The lifter's screw needs a thrust bearing just below its gearmotor. All distances run from the gearmotor's mounting face.

- Motor plate: 0 to 8 mm, with a 20 mm bore and four M3 threads on a 20 mm square.
- Coupling: 15 mm across, 3 to 19 mm, with a set screw at 16.5 mm that must be reachable from the front.
- Bearing nut: 15 mm over its corners, 20 to 24 mm.
- 608 bearing (22 x 7 mm): 24 to 31 mm. A flat 2 mm cap clamps its outer ring from below.

Thrust peaks at 330 N. The slide's two arms pass either side, 35 mm apart. The gearmotor's four M3 x 10 screws, on a 28 mm circle at front, back and sides, have their heads in the motor plate's lower face; a dealer must be able to undo them from below with this part in place. 1,000 a year.

Bearing and motor plate must share one axis, so I mill a 6061-T6 block, turn it over and cut its spigot true to the bore. It is anodised.

The block is 28 mm square, which leaves 3.5 mm to each passing arm. A spigot 3 mm long locates it in the plate's 20 mm bore. The 17.5 mm bore clears coupling and nut by about 1.2 mm.

The bearing seat is 6.8 mm deep, so the 7 mm ring stands 0.2 mm proud and the cap clamps the ring, not the housing. Four long M3 screws hold cap and housing together.

Four flutes of 3.6 mm run down the sides for a key to the gearmotor's screws. For the first 14 mm they widen to 6 mm, so a 13 mm long screw can back out. They narrow 2 mm before the bearing seat, where 1.2 mm of wall remains. A 4 mm side hole reaches the coupling's set screw.

CAD program (build123d, mm):

```python
"""Bearing housing. z = 0 is its face on the motor plate, 8 mm below the gearmotor's mounting face; z runs down, and +y is the front."""

from math import cos, radians, sin
from build123d import *

CLEAR = {3: 3.4, 4: 4.5, 5: 5.5}
LEAD_IN, EDGE = 0.5, 0.3
SLIP = 0.03
PLATE = 8
MOTOR_PCD = 28
MOTOR_SCREWS = [(MOTOR_PCD / 2 * cos(radians(a)), MOTOR_PCD / 2 * sin(radians(a))) for a in range(0, 360, 90)]
OUTPUT_L = 8
COUPLING_L = 16
HUB_L = 5
COUPLING_X = OUTPUT_L - HUB_L
BEARING_D = 22
BEARING_W = 7
SHOULDER_X = 31
CAP_NIP = 0.2
HOUSING_W = 28
HOUSING_CORNER = 6
HOUSING_BORE = 17.5
HOUSING_PITCH = 20
SPIGOT_D = 20
SPIGOT_L = 3
HOUSING_L = SHOULDER_X - PLATE - CAP_NIP
HOUSING_SCREWS = [(a * HOUSING_PITCH / 2, b * HOUSING_PITCH / 2) for a in (-1, 1) for b in (-1, 1)]
BEARING_SEAT = SHOULDER_X - BEARING_W - PLATE
FLUTE_D, HEAD_FLUTE_D, HEAD_FLUTE_L = 3.6, 6, 14  # a key reaches the gearhead's screws along the housing, so the gearmotor comes off by itself
KEY_HOLE_D, KEY_HOLE_AT = 4, COUPLING_X + COUPLING_L - HUB_L / 2 - PLATE
ON_FLOOR = (Align.CENTER, Align.CENTER, Align.MIN)


def section(points):
    """Half section of a round piece, from (radius, z) corners."""
    with BuildSketch(Plane.XZ) as half:
        with BuildLine():
            Polyline(*points, close=True)
        make_face()
    return half.sketch


def ring_section(bore, outside, start, end, inner=0.0, outer=0.0):
    """Half section of a ring, with chamfers inside and outside."""
    r, big = bore / 2, outside / 2
    corners = [(r, start + inner), (r + inner, start), (big - outer, start), (big, start + outer), (big, end - outer), (big - outer, end), (r + inner, end), (r, end - inner)]
    return section(list(dict.fromkeys(corners)))


def hole_form(points):
    with BuildPart() as form:
        revolve(section(points), Axis.Z)
    return form.part


def seat(d, depth, lead=LEAD_IN):
    """A flat-bottomed bore with a lead-in, from z = 0 toward -z."""
    return hole_form([(0, 0), (d / 2 + lead, 0), (d / 2, -lead), (d / 2, -depth), (0, -depth)])


def facing(origin, normal):
    return Plane(origin=origin, z_dir=normal).location


def housing_square():
    with BuildSketch() as outline:
        RectangleRounded(HOUSING_W, HOUSING_W, HOUSING_CORNER)
    return outline.sketch


def housing_section(bore):
    with BuildSketch() as outline:
        add(housing_square())
        Circle(bore / 2, mode=Mode.SUBTRACT)
        with Locations(HOUSING_SCREWS):
            Circle(CLEAR[3] / 2, mode=Mode.SUBTRACT)
        with Locations(MOTOR_SCREWS):
            Circle(FLUTE_D / 2, mode=Mode.SUBTRACT)
    return outline.sketch


with BuildPart() as housing:
    extrude(housing_section(HOUSING_BORE), HOUSING_L)
    revolve(ring_section(HOUSING_BORE, SPIGOT_D - SLIP, -SPIGOT_L, 1, outer=EDGE), Axis.Z)
    with Locations((0, 0, HOUSING_L)):
        add(seat(BEARING_D, HOUSING_L - BEARING_SEAT, EDGE), mode=Mode.SUBTRACT)
    with Locations(MOTOR_SCREWS):
        Cylinder(HEAD_FLUTE_D / 2, HEAD_FLUTE_L, align=ON_FLOOR, mode=Mode.SUBTRACT)
    with Locations(facing((0, HOUSING_W / 2, KEY_HOLE_AT), (0, 1, 0))):
        Hole(KEY_HOLE_D / 2, HOUSING_W / 2)

result = housing.part
```
